A carrier's nose needs a cover for its right front corner, below the headlamp. Coordinates in mm: x outward from the centreline on the right, y forward from the deck's middle, z above ground.

- Above: the body's front band ends in a sloping edge from (197, 600, 412) to (397, 600, 433).
- Inboard: the centre panel's edge runs from (196, 599, 412) to (194, 572, 336).
- Keep an even gap of about 1 to both.
- Outboard: a cone with a 56 foot, 16 high, stands at (377, 565, 344) and must stay clear.
- Behind the upper part is a flat mounting tab, leaning back 11 degrees from the band's face. It has two 7.5 holes, 105 and 143 along the cover's upper edge from its inner end, and 16 and 24 below it.
- No fixings may show. It meets knocks, water jets and grit, and is painted.
- 40 a year.

The mounting tab leans back 11 degrees, while the inboard edge leans back 20. One flat sheet cannot follow both, and a curved one would need a tool. Two flat facets can.

I laser-cut the blank from 2.28 mm 5052-H32, which folds without cracking, and crease it once by 9 degrees. The crease runs from the top inboard corner out to (354, 589, 377). The upper facet is a triangle that lies flat on the mounting tab. The lower one has four corners and follows the centre panel down to (195, 572, 336).

At the front, the edges stand about 1 mm off the band and the centre panel. Behind, the gap to the band narrows to about 0.55 mm, because the sheet leans back and its square-cut edge rises by 0.44 mm. Paint of 0.1 mm on each edge still leaves 0.35 mm there, and small folding errors move only the lower facet, which keeps its 1 mm. The outer edge slopes inward to x 332 at the bottom and stays about 10 mm from the cone's foot.

The face has no holes. Weld studs on the back of the upper facet go through the tab's two holes.

The model, in CadQuery:

```python
"""Right corner panel, in its place on the vehicle. The brief's x and y are both negative here: right is -x and forward is -y."""

from math import degrees, tan
import cadquery as cq

T_NOSE = 2.28
T3 = 3.04
R_NOSE = 2.5
DECK_X = 400
DECK_Y = 600
BROW_Z = 433
FACE_X = 196
FACE_KNEE = 412
JOWL = (194, -572, 336)  # where a facet of the centre panel meets the corner panel
CREASE_X, CREASE_Z, CREASE_BACK = 354, 377, 10
CHEEK_TIP_X, CHEEK_TIP_Z = 332, 345
PANEL_GAP = 1
CARRIER_Y = -DECK_Y + T3  # back of the body's front band
PANEL_Y = CARRIER_Y - T_NOSE

# Outer face of the corner panel: the ends of the seam, the end of the crease, and the two lower corners.
inner = cq.Vector(-(FACE_X + PANEL_GAP), PANEL_Y, FACE_KNEE - PANEL_GAP)
outer = cq.Vector(-(DECK_X - T3), PANEL_Y, BROW_Z - PANEL_GAP)
crease = cq.Vector(-CREASE_X, PANEL_Y + CREASE_BACK, CREASE_Z)
jowl = cq.Vector(-(JOWL[0] + PANEL_GAP), *JOWL[1:])

# Both normals point forward, out of the panel.
lower_normal = (crease - inner).cross(jowl - inner).normalized()
upper_normal = (outer - inner).cross(crease - inner).normalized()

tip = cq.Vector(-CHEEK_TIP_X, 0, CHEEK_TIP_Z)
tip = tip + cq.Vector(0, (inner - tip).dot(lower_normal) / lower_normal.y, 0)

# The bend along the crease
fold = lower_normal.cross(upper_normal).normalized()
angle = lower_normal.getAngle(upper_normal)
outer_radius = R_NOSE + T_NOSE
setback = outer_radius * tan(angle / 2)


def set_back(corner, end):
    """The corner moved along its edge towards end, until it is clear of the bend."""
    edge = end - corner
    return corner + edge * (setback / edge.cross(fold).Length)


def flat(corners, normal):
    """Sheet metal behind a flat outer face."""
    plane = cq.Plane(origin=corners[0], xDir=corners[1] - corners[0], normal=normal)
    points = [plane.toLocalCoords(p).toTuple()[:2] for p in corners]
    return cq.Workplane(plane).polyline(points).close().extrude(-T_NOSE)


lower = [set_back(inner, jowl), set_back(crease, tip), tip, jowl]
upper = [set_back(inner, outer), outer, set_back(crease, outer)]

# The bend runs only where both flats reach it.
start = lower[0]
spans = [
    sorted((p - start).dot(fold) for p in ends)
    for ends in ((lower[0], lower[1]), (upper[0], upper[2]))
]
bend_from = max(span[0] for span in spans)
bend_to = min(span[1] for span in spans)

bend_plane = cq.Plane(
    origin=start + fold * bend_from - lower_normal * outer_radius,
    xDir=lower_normal,
    normal=lower_normal.cross(fold),
)
bend = (
    cq.Workplane(bend_plane)
    .moveTo(R_NOSE, 0)
    .rect(T_NOSE, bend_to - bend_from, centered=False)
    .revolve(degrees(angle), (0, 0, 0), (0, 1, 0))
)

result = flat(lower, lower_normal).union(bend).union(flat(upper, upper_normal))
```
